- Closes the front of a bench water chiller and carries its front panel, console and tank.
- Datum: bench level, middle of the front; x right, y rear, z up, mm.
- Front face upright at y 0 to z 288, then a 30° slope 202 long (v runs up it).
- Floor top z 11.2, M4 holes at x ±40, y 10.
- Sides: inner faces x ±104, M4 holes at y/z 10/32, 10/243, 154/359, 183/352.
- Front panel bosses: x ±50, z 45 and 248. Console bosses: x ±76, v 76 and 190.
- Passing through: 25 wide tank rib, z 126 to 235, out to y -16; 32 x 34 switch at x -53, v 33; 52 neck at x 36, v 34; 102 wide keys and display, v 88 to 166.
- Behind: tank bracket (±52, z 108), splash guard (±76, z 248).
- Brimful tank: 20 N at y 56. It goes in from behind and below, along the neck, which stands square to the slope.
- Edges visible; earthed; 1,500 a year.

Panel, console and tank must line up with each other, so one sheet carries all three: 1.2 mm steel DC01, punched, folded at the shoulder and powder coated, with threads and earth points masked.

Lips folded back along both edges stiffen the sheet and meet the sides. They are 18 deep on the upright and 23 on the slope. The fixing at 183/352 lies 36 below the slope, so a tongue there reaches down to 43. A bottom lip sits on the floor. Holes of 5.4 take pressed-in M4 nuts, because 1.2 mm is too thin for a useful thread.

The tank's moment is 20 N x 56 mm = 1.1 N·m. At z 108 the rib's opening and two nut holes leave 167 mm of sheet. Without help from the lips that is 1,120 / (167 x 1.2² / 6) = 28 MPa, which mild steel bears easily.

The openings clear what passes: 30 wide for the rib, 55 across for the neck, 40 square for the switch and 112 x 100 for display and keys. As the tank slides in along the neck, the rib enters the sheet (16 + 1.2) / tan 30° = 30 lower than it ends, at z 96, so its opening reaches from z 236 down to 94.

The model, in OpenSCAD:

```openscad
// Front frame.

$fn = 96;

WIDTH = 210;
BOTTOM = 10;
SHOULDER = 288;
SLOPE = 30;
SLOPE_L = 202;
T = 1.2;
SKIN = 1;
LIP = 18;
INNER = WIDTH / 2 - SKIN;
M4 = 4;
M3_CLEAR = 3.4;
NUT_HOLE = 5.4;
FRAME_SCREWS = [[10, 32], [10, 243], [154, 359], [183, 352]];  // y, z
TOE_SCREWS = [[-40, 10], [40, 10]];  // x, y
FRONT_BOSSES = [for (x = [-50, 50], z = [45, 248]) [x, z]];
PANEL_V = 135;
CONSOLE_BOSSES = [for (x = [-76, 76], v = [76, 190]) [x, v]];
LCD_V = 148;
SWITCH = [-53, 33];
FILLER = [36, 34];
NECK_D = 52;
SIGHT_W = 25;
BRACKET_SCREWS = [[-52, 108], [52, 108]];
GUARD_SCREWS = [[-76, 248], [76, 248]];
FRONT_STUDS = [[-62, 68]];
SLOPE_STUDS = [[78, LCD_V], [-78, LCD_V]];
eps = 0.01;

function arc(c, r, from, to, n = 16) =
    [for (i = [0:n]) let (a = from + (to - from) * i / n) c + r * [cos(a), sin(a)]];

module on_slope() {
    translate([0, 0, SHOULDER]) rotate([SLOPE, 0, 0]) children();
}

// A square bend of inside radius T and its leg; the outer corner runs along z, the leg along y.
module flange(length, height) {
    linear_extrude(length) {
        intersection() {
            translate([2 * T, 2 * T]) difference() {
                circle(2 * T);
                circle(T);
            }
            square(2 * T);
        }
        translate([0, 2 * T]) square([T, height - 2 * T]);
        // runs into the adjoining sheet
        translate([2 * T - eps, 0]) square([2 * eps, T]);
    }
}

module holes(places, d) {
    for (at = places) translate(at) circle(d / 2);
}

// Cuts a 2D shape through a sheet whose upper face is at z = 0.
module through_sheet() {
    translate([0, 0, -T - eps]) linear_extrude(T + 2 * eps) children();
}

module side_flanges() {
    for (side = [0, 1]) mirror([side, 0, 0]) {
        translate([INNER, 0, SHOULDER - 3.5]) rotate([0, 180, 0])
            flange(SHOULDER - 3.5 - BOTTOM - 3 * T, LIP);
        on_slope() {
            translate([INNER, SLOPE_L - 2, 0]) rotate([90, 180, 0])
                flange(SLOPE_L - 2 - 14.5, 23);
            translate([INNER - T, SLOPE_L - 22, -43]) cube([T, 20, 20 + eps]);
        }
    }
}

module front_sheet() {
    top = [SLOPE_L * cos(SLOPE), SHOULDER + SLOPE_L * sin(SLOPE)];
    bend = [2 * T, SHOULDER - 2 * T * tan(45 - SLOPE / 2)];
    rotate([90, 0, 90]) linear_extrude(2 * (INNER - 2 * T), center = true)
        polygon(concat(
            [[0, BOTTOM + 3 * T], [T, BOTTOM + 3 * T]],
            arc(bend, T, 180, 90 + SLOPE),
            [top + T * [sin(SLOPE), -cos(SLOPE)], top],
            arc(bend, 2 * T, 90 + SLOPE, 180)
        ));
}

module front_openings() {
    translate([0, 165]) square([SIGHT_W + 5, 142], center = true);
    holes(FRONT_BOSSES, M3_CLEAR);
    holes(concat(GUARD_SCREWS, BRACKET_SCREWS), NUT_HOLE);
    holes(FRONT_STUDS, M4);
}

module slope_openings() {
    translate([0, PANEL_V - 2]) square([112, 100], center = true);
    translate(SWITCH) square(40, center = true);
    translate(FILLER) circle(NECK_D / 2 + 1.5);
    holes(CONSOLE_BOSSES, M3_CLEAR);
    holes(SLOPE_STUDS, M4);
}

difference() {
    union() {
        side_flanges();
        front_sheet();
        translate([INNER - 3 * T, 0, BOTTOM + T]) rotate([0, -90, 0])
            flange(2 * (INNER - 3 * T), LIP);
    }
    rotate([90, 0, 90]) linear_extrude(2 * INNER + 2 * eps, center = true)
        holes(FRAME_SCREWS, NUT_HOLE);
    translate([0, 0, BOTTOM + 2 * T]) through_sheet() holes(TOE_SCREWS, NUT_HOLE);
    rotate([90, 0, 0]) through_sheet() front_openings();
    on_slope() through_sheet() slope_openings();
}
```
